- Carries the tyre of a robot vacuum's drive wheel and takes torque from a plastic axle.
- Datum: axle axis and the tyre's mid-plane, + outboard.
- Axle end: 7 mm round with two flats 5.4 apart, from a shoulder at -4 to +3.5, tapering 0.6 degrees per side. A gate scar may stand up to 0.6 off its end, near one edge.
- A 2.9 mm tapping screw enters the axle's end; head 5.5 across, 2.4 high.
- Rubber tyre: 16 wide, 49.8 inside as moulded, with a groove 0.6 deep, 1.2 wide at its bottom and 2.4 at its mouth. It needs 2 to 3 % of stretch.
- Inboard, a bearing boss 11 across ends at -4.3, and screw heads within 18 of the axis reach -7.3.
- The chassis begins at +9.6.
- Load 9.3 N; torque 0.15 N m, 0.35 at peak.
- Household grit and hair.
- 100,000 a year.

The torque has to pass through 7.5 mm of axle. A bore with two flats, 0.1 mm over the axle's size, takes it at about 14 MPa at the edges of the flats when the peak of 0.35 N m comes. ABS carries that, so the hub needs no metal insert.

The rim is 51 mm across, which stretches the tyre 2.4 %. A ridge 0.6 mm high fills the tyre's groove and keeps it from walking off sideways. The mould parts on this ridge, where the tyre hides the line and the gate.

A 1.8 mm disc closes the outboard side against hair. The inboard side stays open for the screw heads, with six ribs 1.3 mm thick between boss and rim. The axle's end seats on a 1.6 mm floor, and the screw head sits in a recess below the outer face. A shallow slot in the seat clears the gate scar whichever way round the hub goes on.

CAD program (FreeCAD, mm):

```python
"""Wheel hub."""

import math
import FreeCAD as App
import Part
from FreeCAD import Vector

WALL = 2
THIN = 1.6  # wall of the small mouldings
STEEP = 0.6  # draft of tall ribs, pillars and bores
ROUND = WALL / 2  # inside corners
SCAR = 0.6  # room left for a gate's scar
CLEAR = 3.2
SHAFT = 7.5
KEYED = 7
FLATS = 5.4
WHEEL_W = 16
RIM_D = 51
WHEEL_OUT = 19.5
SHAFT_END = 31
ORIGIN = Vector(0, 0, 0)
Z = Vector(0, 0, 1)


def tan(angle):
    return math.tan(math.radians(angle))


def keyed(z0, z1, more=0):
    """A shaft's end with two flats, which carry the torque; its screw forms its own thread, and so is locked."""
    r, y = (KEYED + more) / 2, (FLATS + more) / 2
    slope = (z1 - z0) * tan(STEEP)
    cone = Part.makeCone(r, r - slope, z1 - z0, Vector(0, 0, z0))
    cone.rotate(ORIGIN, Z, 90)  # its seam falls outside the flats
    points = [(-y, z0), (y, z0), (y - slope, z1), (-y + slope, z1), (-y, z0)]
    flats = Part.Face(Part.makePolygon([Vector(-2 * r, a, b) for a, b in points]))
    return cone.common(flats.extrude(Vector(4 * r, 0, 0)))


def rim_line():
    """The hub's rim in r and z, with the ridge that keeps the tyre on."""
    r, half = RIM_D / 2, WHEEL_W / 2
    return [(r - 0.1, -half), (r, -1.2), (r + 0.6, -0.6), (r + 0.6, 0.6), (r, 1.2), (r - 0.1, half)]


def rib(x0, x1, z0, z1, width, top, cove):
    """A rib along x, width across at the height top, hanging from z1 down to z0 with a cove at each side of its root."""
    a = math.radians(STEEP)
    foot = width / 2 - (top - z0) * tan(STEEP)
    # centre of the cove
    zc = z1 - cove
    yc = width / 2 - (top - zc) * tan(STEEP) + cove / math.cos(a)
    wall = (yc - cove * math.cos(a), zc + cove * math.sin(a))
    turn = math.radians(135) - a / 2
    middle = (yc + cove * math.cos(turn), zc + cove * math.sin(turn))

    def at(point, side=1):
        return Vector(x0, side * point[0], point[1])

    edges = [
        Part.LineSegment(at((foot, z0), -1), at((foot, z0))),
        Part.LineSegment(at((foot, z0)), at(wall)),
        Part.Arc(at(wall), at(middle), at((yc, z1))),
        Part.LineSegment(at((yc, z1)), at((yc, z1), -1)),
        Part.Arc(at((yc, z1), -1), at(middle, -1), at(wall, -1)),
        Part.LineSegment(at(wall, -1), at((foot, z0), -1)),
    ]
    face = Part.Face(Part.Wire([e.toShape() for e in edges]))
    return face.extrude(Vector(x1 - x0, 0, 0))


r, half, seat = RIM_D / 2, WHEEL_W / 2, SHAFT_END - WHEEL_OUT - WHEEL_W / 2
disc_z = half - 1.8

outline = [*rim_line(), (3.3, half), (3.25, seat + THIN), (0, seat + THIN), (0, -4), (5.4, -4), (5.55, disc_z), (r - 2, disc_z), (r - 1.7, -half)]
profile = Part.Face(Part.makePolygon([Vector(x, 0, z) for x, z in outline + outline[:1]]))
hub = profile.revolve(ORIGIN, Z, 360)
hub.rotate(ORIGIN, Z, 30)  # the seam lies between two spokes
corners = [e for e in hub.Edges if isinstance(e.Curve, Part.Circle) and abs(e.CenterOfMass.z - disc_z) < 1e-4]
hub = hub.makeFillet(ROUND, corners)

spoke = rib(5, r - 1.2, 0, disc_z, 1.3, half - 1, 0.65)
hub = hub.multiFuse([spoke.rotated(ORIGIN, Z, 60 * k) for k in range(6)]).removeSplitter()

socket = keyed(-4, seat + SCAR, 0.1)
# above the seat only a slot is left, for the scar on the axle's end, either way round
for y in (1.1, -1.1 - SHAFT):
    socket = socket.cut(Part.makeBox(SHAFT, SHAFT, half - seat, Vector(-SHAFT / 2, y, seat)))
hub = hub.cut(socket)
hub = hub.cut(Part.makeCylinder(CLEAR / 2, half))

result = hub.removeSplitter()
Part.show(result)
```
